A steering micro servo needs a cover that houses its gears and guides its output shaft. From the centre of its rim, y toward the lead and z up, it sits on two lips (x ±3.2, y ±10.6, 0.9 mm high), and 1.2 mm thread-forming screws rise to z 4.8 at x ±4.65, y ±10.35; gears reach radius 4.95 mm round a 1.2 mm pin (y −0.25, top z 10.65) up to z 5.3, then 1.87 mm up to z 9.55, and 4.92 mm round the output axis (y 5.75) up to z 9.45, where a 5.19 mm journal with a 6.2 mm shoulder at z 9.55 leaves at z 11.4. A lug on the output (radius 3.4 to 4.88 mm, top z 10.25, 31.3 degrees wide, toward +y at neutral) must stop at 95 degrees each way under 0.135 N m, the chassis allows 12.5 × 24.0 mm and z 7.8 beyond y −5, and 200,000 are needed yearly.

The chassis wants the motor end low and the shaft high, so the cover is flat at z 7.3 and only a two-lobed tower, 11.9 and 6.0 mm across, rises to z 11.4. It is injection moulded in ABS. One core forms both the output bore and the pin's seat, which fixes their 6.0 mm spacing.

The roof is 1.0 mm thick. A collar below it lengthens the 5.25 mm bore to 1.75 mm and also stops the gear's shoulder from lifting. The pin's seat comes down to the same level, z 9.65.

Two ribs, each 22 degrees wide, hang to that level as well and overlap the lug by 0.6 mm. Their near edges stand 110.7 degrees from +y: 95 of travel plus half the lug.

The 1.1 mm walls thin to 0.86 mm beside the pin's wheel, which keeps about 0.18 mm of air round it. Pilot holes of 0.95 mm run 6.2 mm deep, past the screw tips. A band 0.12 mm proud on each end face makes the length 23.74 mm; the mould parts beneath it.

The model, in build123d:

```python
"""Top cover. Origin: the middle of its rim."""

from math import cos, radians, sin
from build123d import *

CASE_W, CASE_L, CORNER_R = 12.1, 23.5, 0.4  # at the seams
BOTTOM_H, MIDDLE_H, TOP_H, TOWER_H = 4.3, 11.9, 7.3, 4.1
WALL, DRAFT, EDGE_R = 1.1, 0.5, 0.2
PLAY = 0.05  # between faces that locate each other
LEAD_IN, SMALL_LEAD_IN, INSIDE_R = 0.3, 0.15, 0.3
TOWER_D, LOBE_D, CREASE_R = 11.9, 6.0, 0.3
ROOF_T, COLLAR_D = 1.0, 6.6  # a collar under the roof lengthens the output bearing
PANEL_W, PANEL_L, PANEL_DEPTH, PANEL_Y = 10.0, 6.3, 0.15, -7.5
DIMPLE_D, DIMPLE_DEPTH, DIMPLE_Y = 2.3, 0.45, -7.8
PIP_D, PIP_H = 0.8, 0.15
STUB_Z, STUB_H, STUB_OUT, STUB_R = 1.2, 1.9, 0.12, 0.35
STRIP_W, STRIP_OUT, STRIP_GAP = 9.8, 0.06, 1.5
SCREW_X, SCREW_Y = 4.65, 10.35
SCREW_HOLE = 1.3
PILOT_D = 0.95
PILOT_DEPTH = 6.2
PILOT_BOSS_R = 1.4
RIB_T = 1.05
GEAR_2_ROOM_D, GEAR_3_ROOM_D, TOWER_ROOM_D, LOBE_ROOM_D = 10.26, 10.36, 10.1, 4.1  # the walls thin beside the gears
DECK_Z = BOTTOM_H + MIDDLE_H
FLAT_Z = DECK_Z + TOP_H
CEILING_Z = FLAT_Z - PANEL_DEPTH - WALL
TOWER_Z = FLAT_Z + TOWER_H
ROOF_Z = TOWER_Z - ROOF_T
MESH_4 = (0.4, 7, 23, 0.25, 3.74, 9.76, 25, 0.01)
FACE_1, FACE_2, FACE_3, FACE_4 = 1.0, 1.2, 2.2, 3.9  # widths of the wheels
WHEEL_GAP = 0.3
END_PLAY = 0.05
OUTPUT_Y = CASE_L / 2 - 6
PIN_Y = OUTPUT_Y - MESH_4[0] * (MESH_4[1] + MESH_4[2]) / 2
STOP_ANGLE = 95
PIN_D = 1.2
PIN_L = 12
PIN_SEAT_PLAY = 0.01
PIN_BOSS_D = 3.0
PIN_BOSS_H = 0.2
PIN_Z = ROOF_Z + 0.25 - PIN_L
GEAR_1_Z = DECK_Z + PIN_BOSS_H + END_PLAY
GEAR_2_Z = GEAR_1_Z + FACE_1 + WHEEL_GAP
GEAR_3_Z = GEAR_2_Z + FACE_2 + WHEEL_GAP
OUTPUT_Z = GEAR_3_Z + FACE_3 + WHEEL_GAP
PIN_SEAT_Z = OUTPUT_Z + FACE_4 + 0.2
BEARING_D = 5.25
LUG_ANGLE, STOP_WIDTH = 2 * 360 / MESH_4[2], 22  # the lug fills two tooth gaps that never mesh
ON_FLOOR = (Align.CENTER, Align.CENTER, Align.MIN)
HANGING = (Align.CENTER, Align.CENTER, Align.MAX)
CORNERS = [(sx, sy) for sx in (-1, 1) for sy in (-1, 1)]
SCREWS = [(sx * SCREW_X, sy * SCREW_Y) for sx, sy in CORNERS]


def polar(r, angle):
    return r * cos(angle), r * sin(angle)


def level(z):
    return Plane.XY.offset(z)


def corner_blocks(r):
    """Four blocks that reach from the case's corners to a radius r round the screws."""
    with BuildSketch() as blocks:
        with Locations([(sx * (SCREW_X + r), sy * (SCREW_Y + r)) for sx, sy in CORNERS]):
            RectangleRounded(4 * r, 4 * r, r)
    return blocks.sketch


def room(width, length, boss_r, mouth, floor):
    """The drafted inside of a case part, from its open side to its closed one, with a screw boss in each corner."""
    with BuildPart() as inside:
        with BuildSketch(level(mouth)):
            Rectangle(width - 2 * WALL, length - 2 * WALL)
            add(corner_blocks(boss_r), mode=Mode.SUBTRACT)
        extrude(amount=floor - mouth)
        draft(inside.faces() - inside.faces().filter_by(Plane.XY), Plane((0, 0, mouth), z_dir=(0, 0, floor - mouth)), DRAFT)
        fillet(inside.edges().filter_by_position(Axis.Z, floor - 0.01, floor + 0.01), INSIDE_R)
    return inside.part


def sector(inner, outer, middle, width):
    """Part of a ring; its middle is measured from +y."""
    angles = [radians(90 + middle + k * width / 2) for k in (-1, 0, 1)]
    with BuildSketch() as part:
        with BuildLine():
            outside = ThreePointArc(*[polar(outer, a) for a in angles])
            inside = ThreePointArc(*[polar(inner, a) for a in angles])
            Line(inside @ 0, outside @ 0)
            Line(inside @ 1, outside @ 1)
        make_face()
    return part.sketch


ceiling, seat, roof, top = CEILING_Z - DECK_Z, PIN_SEAT_Z - DECK_Z, ROOF_Z - DECK_Z, TOP_H + TOWER_H
with BuildPart() as cover:
    # the mould parts under the tab stubs
    with BuildSketch(level(STUB_Z)) as waist:
        RectangleRounded(CASE_W, CASE_L, CORNER_R)
    extrude(amount=TOP_H - STUB_Z, taper=DRAFT)
    extrude(waist.sketch, amount=-STUB_Z, taper=DRAFT)
    fillet(cover.edges().group_by(Axis.Z)[-1], EDGE_R)
    with BuildSketch(level(STUB_Z)):
        with Locations((0, CASE_L / 2 + STUB_OUT - WALL / 2), (0, -CASE_L / 2 - STUB_OUT + WALL / 2)):
            RectangleRounded(CASE_W, WALL, STUB_R)
    extrude(amount=STUB_H, taper=DRAFT)
    with BuildSketch(level(STUB_Z)):
        with GridLocations((STRIP_W + STRIP_GAP) / 2, CASE_L + 2 * STRIP_OUT - WALL / 2, 2, 2):
            Rectangle((STRIP_W - STRIP_GAP) / 2, WALL / 2)
    extrude(amount=-STUB_Z + PLAY * 2, taper=DRAFT)
    # two-lobed tower
    for y, d in ((OUTPUT_Y, TOWER_D), (PIN_Y, LOBE_D)):
        with BuildSketch(level(ceiling)):
            with Locations((0, y)):
                Circle(d / 2)
        extrude(amount=top - ceiling, taper=DRAFT)
    upright = cover.edges().filter_by_position(Axis.Z, TOP_H + EDGE_R, top - EDGE_R)
    fillet(upright.filter_by_position(Axis.Y, PIN_Y + PLAY, OUTPUT_Y - PLAY), CREASE_R)
    fillet(cover.edges().group_by(Axis.Z)[-1], EDGE_R)
    # label panel and dimple
    with BuildSketch(level(TOP_H)):
        with Locations((0, PANEL_Y)):
            RectangleRounded(PANEL_W, PANEL_L, CORNER_R)
    extrude(amount=-PANEL_DEPTH, taper=10, mode=Mode.SUBTRACT)
    ball_r = (DIMPLE_D ** 2 / 4 + DIMPLE_DEPTH ** 2) / (2 * DIMPLE_DEPTH)
    dimple_z = TOP_H - PANEL_DEPTH - DIMPLE_DEPTH
    with Locations((0, DIMPLE_Y, dimple_z + ball_r)):
        Sphere(ball_r, mode=Mode.SUBTRACT)
    with Locations((0, DIMPLE_Y, dimple_z - PIP_H)):
        Cone(PIP_D / 2, PIP_D / 2 - PLAY, 2 * PIP_H, align=ON_FLOOR)
    # gear room
    add(room(CASE_W, CASE_L, PILOT_BOSS_R, 0, ceiling), mode=Mode.SUBTRACT)
    for y, d, start, end in ((OUTPUT_Y, GEAR_2_ROOM_D, 0, ceiling), (PIN_Y, GEAR_3_ROOM_D, 0, ceiling),
                             (OUTPUT_Y, TOWER_ROOM_D, ceiling, roof), (PIN_Y, LOBE_ROOM_D, ceiling, roof)):
        with BuildSketch(level(start)):
            with Locations((0, y)):
                Circle(d / 2)
        extrude(amount=end - start, taper=DRAFT, mode=Mode.SUBTRACT)
    with Locations((0, DIMPLE_Y, ceiling)):
        Cone(PIP_D, DIMPLE_D * 0.7, DIMPLE_DEPTH, align=HANGING)  # keeps the wall under the dimple
    # seat of the gear pin
    with BuildSketch(level(roof)):
        with Locations((0, PIN_Y)):
            Circle(PIN_BOSS_D / 2)
        with Locations((0, PIN_Y - LOBE_D / 4)):
            Rectangle(RIB_T, LOBE_D / 4)
    extrude(amount=PIN_SEAT_Z - ROOF_Z)
    with Locations((0, PIN_Y, seat)):
        Cylinder((PIN_D + PIN_SEAT_PLAY) / 2, PIN_Z + PIN_L + 2 * PLAY - PIN_SEAT_Z, align=ON_FLOOR, mode=Mode.SUBTRACT)
        Cone(PIN_D / 2 + SMALL_LEAD_IN, PIN_D / 2, SMALL_LEAD_IN, align=ON_FLOOR, mode=Mode.SUBTRACT)
    # bearing collar and end stops
    with BuildSketch(level(roof)):
        with Locations((0, OUTPUT_Y)):
            Circle(COLLAR_D / 2)
            for way in (-1, 1):
                add(sector(BEARING_D / 2, TOWER_D / 2 - WALL / 2, way * (STOP_ANGLE + (LUG_ANGLE + STOP_WIDTH) / 2), STOP_WIDTH))
    extrude(amount=PIN_SEAT_Z - ROOF_Z)
    # output bearing
    with Locations((0, OUTPUT_Y, seat)):
        Cylinder(BEARING_D / 2, top - seat, align=ON_FLOOR, mode=Mode.SUBTRACT)
        Cone(BEARING_D / 2 + SMALL_LEAD_IN, BEARING_D / 2, SMALL_LEAD_IN, align=ON_FLOOR, mode=Mode.SUBTRACT)
    # pilot holes
    with Locations(SCREWS):
        Cylinder(PILOT_D / 2, PILOT_DEPTH, align=ON_FLOOR, mode=Mode.SUBTRACT)
        Cone(SCREW_HOLE / 2, PILOT_D / 2, LEAD_IN, align=ON_FLOOR, mode=Mode.SUBTRACT)

result = cover.part
```
